- Carries one end of a drone's battery lid on a hinge pin, and stops the lid when open.
- Datum: middle of the pin; x toward the lid's centre, y along the pin, z up.
- Pin: 4 mm, with 41.9 mm between head and nut.
- Fixed knuckle on the pin: 12 mm round, 21 mm wide, centred.
- Lid skin: 7 mm outside an ellipsoid centred at x = 181, z = -28, radius 170, half-height 225. Its lower edge is at z = 8. Two 3.4 mm holes square to the skin at x = 17.9, y = ±10, z = 61.
- Stop: at 100 degrees open, two flat ledges beside the knuckle, 14 mm long and tangent to its round.
- Load: 116 N upward when the drone is lifted by its lid.
- Outdoors, in spray mist. 200 a year.

A plate curved like the lid, with two lugs reaching down to the pin, joins these neighbours in one piece. That shape suits printing in PA12, and 200 a year wouldn't repay a mould.

The plate is 3 mm thick and stands 0.1 mm off the skin, which leaves room for adhesive. Two M3 screws back the bond. Its top corners are rounded by 7 mm.

The lugs are 10 mm wide and straddle the knuckle with 0.3 mm of play on each side. Round the 4.3 mm pin hole each is 12 mm across. Half of 116 N on the 77 mm² beside the hole is 0.75 MPa, so wear and knocks set the size rather than the lift. The lugs run out into the plate about 28 mm above the pin.

Their outer edge is straight for 15 mm above the pin and tangent to the round. At 100 degrees it lies flat on the ledges, so the open lid rests on faces and not on a corner.

CAD program (CadQuery, mm):

```python
"""Hinge leaf. The origin lies on the lid ellipsoid's upright axis; the middle of the pin is at x = -181, z = 402."""

import math
import cadquery as cq

SEAM = 374  # height of the ellipsoid's centre
CLEAR = {3: 3.4, 4: 4.5, 5: 5.5}  # clearance holes, ISO 273
EGG_R = 170
CROWN_H = 225
LID_GAP = 3.5
LID_T = 3.5
LID_LIFT = LID_GAP + LID_T
HINGE_W, HINGE_Z, KNUCKLE_R, KNUCKLE_W, LUG_W, HINGE_PLAY, LUG_H, LEDGE_L = -181, 402, 6, 21, 10, 0.3, 35, 14
LEAF_T, LEAF_TOP, LEAF_SCREW_Z, LEAF_SCREW_TURN, BED = 3, 469, 461, 3.5, 0.1


def polar(r, angle):
    return r * math.cos(math.radians(angle)), r * math.sin(math.radians(angle))


def crown_point(angle, lift=0.0):
    """Radius, height and outward normal of the ellipsoid's upper half, lifted off its skin."""
    c, s = polar(1, angle)
    normal = cq.Vector(CROWN_H * c, EGG_R * s).normalized()
    return EGG_R * c + lift * normal.x, SEAM + CROWN_H * s + lift * normal.y, normal


def crown_angle(z):
    return math.degrees(math.asin((z - SEAM) / CROWN_H))


def dome(lift):
    """The ellipsoid's upper half as a solid, its skin lifted or sunk."""
    skin = [crown_point(a, lift)[:2] for a in range(0, 91, 5)]
    return (
        cq.Workplane("XZ")
        .moveTo(0, SEAM)
        .lineTo(*skin[0])
        .spline(skin[1:], tangents=[(0, 1), (-1, 0)], includeCurrent=True)
        .close()
        .revolve(360, (0, 0), (0, 1))
    )


HINGE_HALF = KNUCKLE_W / 2 + HINGE_PLAY + LUG_W
LID_HEEL_Z = HINGE_Z + KNUCKLE_R + 2
TOP_HALF = HINGE_HALF - (LEAF_TOP - HINGE_Z - LUG_H) / math.tan(math.radians(82))

plate = (
    cq.Workplane("YZ")
    .polyline([
        (-HINGE_HALF, LID_HEEL_Z),
        (HINGE_HALF, LID_HEEL_Z),
        (HINGE_HALF, HINGE_Z + LUG_H),
        (TOP_HALF, LEAF_TOP),
        (-TOP_HALF, LEAF_TOP),
        (-HINGE_HALF, HINGE_Z + LUG_H),
    ])
    .close()
    .extrude(-EGG_R - 20)
    .edges("|X").edges(">Z")
    .fillet(7)
)
leaf = dome(LID_LIFT + BED + LEAF_T).intersect(plate)

for s in (1, -1):  # lugs
    lug = (
        cq.Workplane("XZ", origin=(HINGE_W, s * (HINGE_HALF - LUG_W / 2), HINGE_Z))
        .moveTo(-KNUCKLE_R, 0)
        .threePointArc((0, -KNUCKLE_R), (KNUCKLE_R, 0))
        .lineTo(10, 10)
        .lineTo(14, LUG_H)
        .lineTo(-KNUCKLE_R, LEDGE_L + 1)
        .close()
        .extrude(LUG_W / 2, both=True)
    )
    leaf = leaf.union(lug)

leaf = leaf.cut(dome(LID_LIFT + BED))

pin_hole = cq.Workplane("XZ", origin=(HINGE_W, 0, HINGE_Z)).circle(4.3 / 2).extrude(HINGE_HALF, both=True)
leaf = leaf.cut(pin_hole)

r, height, normal = crown_point(crown_angle(LEAF_SCREW_Z), LID_LIFT + LEAF_T + 1)
screw_hole = (
    cq.Workplane(cq.Plane(origin=(r, 0, height), xDir=(0, 1, 0), normal=(normal.x, 0, normal.y)))
    .circle(CLEAR[3] / 2)
    .extrude(-(LEAF_T + 2))
)
for s in (1, -1):
    leaf = leaf.cut(screw_hole.rotate((0, 0, 0), (0, 0, 1), 180 + s * LEAF_SCREW_TURN))

result = leaf
```
